On a winch for well inspection, a console stand drops into two upright tubes. A hand screw in each tube stops its leg from rattling or lifting out. The boss gives that screw its thread.

Interfaces, from the tube's axis:
- Tube: stainless steel, 32 mm outside, 28 mm bore, with a 10.2 mm hole through one wall.
- Hand screw: M6 stud, 16 mm long below its knob. It must reach the leg in the bore.
- The boss must leave the 28 mm bore clear.

The screw is tightened by hand with a 32 mm knob, many times a year, in rain. The boss is joined to the tube for good. Quantity: 400 a year.

A 2 mm tube wall holds only two turns of M6, which would soon strip. The boss adds 8 mm outside the wall, so with its spigot the thread is 10 mm long. The 16 mm stud can still reach 6 mm into the bore.

It is turned from 304 bar, the tube's own family, so it welds without a change of metal and needs no plating. Drilling, countersinking, tapping and parting off follow on the same bar.

A 10 mm spigot, 2 mm long, drops into the tube's hole with 0.1 mm all round and centres the boss for welding. Its flat end lies 14 mm from the tube's axis, level with the bore at its furthest point, so nothing stands in the leg's way. The 16 mm body gives a shoulder round the hole. On the curved tube that shoulder opens by about 2 mm at its sides, which the weld fills.

A plain outer face would have a sharp rim beside the hand and a sharp thread mouth where the screw starts. So the rim has a 0.5 mm chamfer and the thread a 90° countersink 6.5 mm wide. In the 5 mm tapping hole the countersink is 0.75 mm deep, which leaves over 9 mm of full thread.

The part in OpenSCAD (millimetres):

```openscad
// Clamp boss. Z points outward along the screw; z = 0 is the shoulder, 16 mm from the tube's axis.

$fn = 96;

EDGE = 0.5;  // chamfer of the spigot's end and of the outer rim
SOCKET_WALL = 2;
BOSS_D = 16;
BOSS_L = 8;
BOSS_SPIGOT = 10;
CLAMP_THREAD = 6;
CLAMP_SINK = 6.5;  // width of the 90° countersink at the thread's mouth

// Half section as (radius, z) points
BOSS_PROFILE = [
    [BOSS_SPIGOT / 2 - EDGE, -SOCKET_WALL],
    [BOSS_SPIGOT / 2, EDGE - SOCKET_WALL],
    [BOSS_SPIGOT / 2, 0],
    [BOSS_D / 2, 0],
    [BOSS_D / 2, BOSS_L - EDGE],
    [BOSS_D / 2 - EDGE, BOSS_L]
];

module boss() {
    rotate_extrude()
        polygon(concat(
            [[CLAMP_THREAD / 2, -SOCKET_WALL]],
            BOSS_PROFILE,
            [
                [CLAMP_SINK / 2, BOSS_L],
                [CLAMP_THREAD / 2, BOSS_L - (CLAMP_SINK - CLAMP_THREAD) / 2]
            ]
        ));
}

boss();
```
